A short shaft passes torque from a gearhead to a robot's track wheel and carries the wheel. Measure outward from the inner side of its first bearing. Two bearings, 15 x 24 x 5 mm with inner rings 17.9 mm across, lie at 0 to 5 and 17 to 22 mm. The gearhead's 8 mm shaft enters from the inner end up to 15 mm, with a key 2 mm wide and 14 long that stands 0.8 mm proud from 0 to 14 mm; it may receive torque only, no thrust. The wheel has a 15 mm round bore from 24 to 28.5 mm, then an 11 mm square socket with 2.5 mm corner radii, 5.3 mm deep, and an M6 x 12 screw from outside that reaches in to 26 mm. Peak torque is 3.3 N m; the track pulls with up to 900 N at 22.5 mm. 400 a year.

Since the gearhead may not feel thrust, the shaft slides on it: the 8 mm bore is 16.5 mm deep and ends 1.2 mm beyond the gearhead's shaft. The key takes 3.3 / 0.004 = 825 N on 0.8 x 12 mm, or 86 MPa, acceptable for 303 stainless.

The piece is turned from bar, 33.8 mm long. A collar, 18 mm across and 12 long, sets the bearings apart. Their seats are ground to 15.01 mm for a press fit. Beyond them the diameter drops to 14.96, so the outer bearing passes freely and the wheel's round bore is centred there.

The last 5 mm are milled to a 10.85 mm square. Its 0.15 mm of play leaves the centring to the round part, and the shoulder behind it stops the wheel. The M6 thread is 11 mm deep. The keyway is 2.02 mm wide and ends in a 3 mm cross hole in the collar, where the broach runs out.

The model, in CadQuery:

```python
"""Drive shaft. Slides, greased, on the gearhead's keyed shaft, and so passes it torque only: side thrust and end float stay with the 6802 bearings.
z points outward; z = 0 is the shaft's inner end, 0.3 mm inward of the first bearing's inner side."""

import math
import cadquery as cq

LEAD = 0.4  # lead-in chamfer
PILOT_PLAY = 0.04
M6 = 6
M6_CORE = 5
TRACK_X = 124
GUIDE_W = 8
GUIDE_X = TRACK_X - GUIDE_W / 2
OUTER_X = GUIDE_X + GUIDE_W
HULL_W = 198
WALL_X = HULL_W / 2
B6802_BORE = 15
B6802_W = 5
B6802_SEAT = 15.01  # k6
REGISTER_DEPTH = 2.5
COLLAR_D, COLLAR_L, SHAFT_PROUD = 18, 12, 0.3
SHAFT_DRILL, SHAFT_BORE_DEPTH, SHAFT_DRILL_DEPTH, SHAFT_TAP_DEPTH = 7.8, 16.5, 17.5, 11
SQUARE = 11
SQUARE_R = 2.5
SQUARE_L = 5
SQUARE_PLAY = 0.15  # the round pilot alone centres the hub
DRIVE_BOSS_L = 2.5
DRIVE_PILOT_L = 4.5
KEYWAY_W, KEYWAY_DEPTH, KEYWAY_L, RUN_OUT_D = 2.02, 1, 14.5, 3
HOUSING_X = WALL_X
DRIVE_BEARINGS_X = (HOUSING_X + REGISTER_DEPTH, HOUSING_X + REGISTER_DEPTH + B6802_W + COLLAR_L)
SHAFT_X = DRIVE_BEARINGS_X[0] - SHAFT_PROUD
SHAFT_L = OUTER_X - DRIVE_BOSS_L + DRIVE_PILOT_L + SQUARE_L - SHAFT_X
OUTPUT_D = 8


def half_section(*steps):
    """A turned piece's half section on the XZ plane, through (radius, z) or (radius, z, chamfer)."""
    return cq.Workplane("XZ").polyline(chamfered(steps)).close()


def chamfered(steps):
    """The corners of a closed half section, with each chamfer as two corners."""
    points = []
    for k, (r, z, *size) in enumerate(steps):
        if not size:
            points.append((r, z))
            continue
        for r2, z2, *_ in (steps[k - 1], steps[(k + 1) % len(steps)]):
            share = size[0] / math.hypot(r2 - r, z2 - z)
            points.append((r + (r2 - r) * share, z + (z2 - z) * share))
    return points


def drill_point(d):
    return d / 2 / math.tan(math.radians(59))


COLLAR_Z = SHAFT_PROUD + B6802_W
SEAT_END_Z = COLLAR_Z + COLLAR_L + B6802_W + LEAD


def drive_shaft_section(stock=0.0):
    """stock: what is left on the bearing seats for grinding."""
    seat, collar_end = B6802_SEAT / 2 + stock, COLLAR_Z + COLLAR_L
    pilot = (B6802_BORE - PILOT_PLAY) / 2
    return [(OUTPUT_D / 2, 0, LEAD), (seat, 0, LEAD), (seat, COLLAR_Z), (COLLAR_D / 2, COLLAR_Z), (COLLAR_D / 2, collar_end), (seat, collar_end),
            (seat, SEAT_END_Z), (pilot, SEAT_END_Z + LEAD), (pilot, SHAFT_L, 3 * LEAD), (M6 / 2, SHAFT_L), (M6 / 2, SHAFT_L - SHAFT_TAP_DEPTH),
            (M6_CORE / 2, SHAFT_L - SHAFT_TAP_DEPTH), (M6_CORE / 2, SHAFT_DRILL_DEPTH + drill_point(SHAFT_DRILL - M6_CORE)),
            (SHAFT_DRILL / 2, SHAFT_DRILL_DEPTH), (SHAFT_DRILL / 2, SHAFT_BORE_DEPTH), (OUTPUT_D / 2, SHAFT_BORE_DEPTH)]


square_end = cq.Workplane("XY", origin=(0, 0, SHAFT_L - SQUARE_L))
square = (
    square_end.rect(SQUARE - SQUARE_PLAY, SQUARE - SQUARE_PLAY)
    .extrude(SQUARE_L)
    .edges("|Z")
    .fillet(SQUARE_R)
)
around_square = square_end.circle(COLLAR_D / 2).extrude(SQUARE_L).cut(square)

keyway = cq.Workplane("XY").box(OUTPUT_D / 2 + KEYWAY_DEPTH, KEYWAY_W, KEYWAY_L, centered=(False, True, False))
run_out = cq.Workplane("YZ").center(0, KEYWAY_L).circle(RUN_OUT_D / 2).extrude(COLLAR_D)  # the keyway's run-out

result = (
    half_section(*drive_shaft_section())
    .revolve(360, (0, 0, 0), (0, 1, 0))
    .cut(around_square)
    .cut(keyway)
    .cut(run_out)
)
```
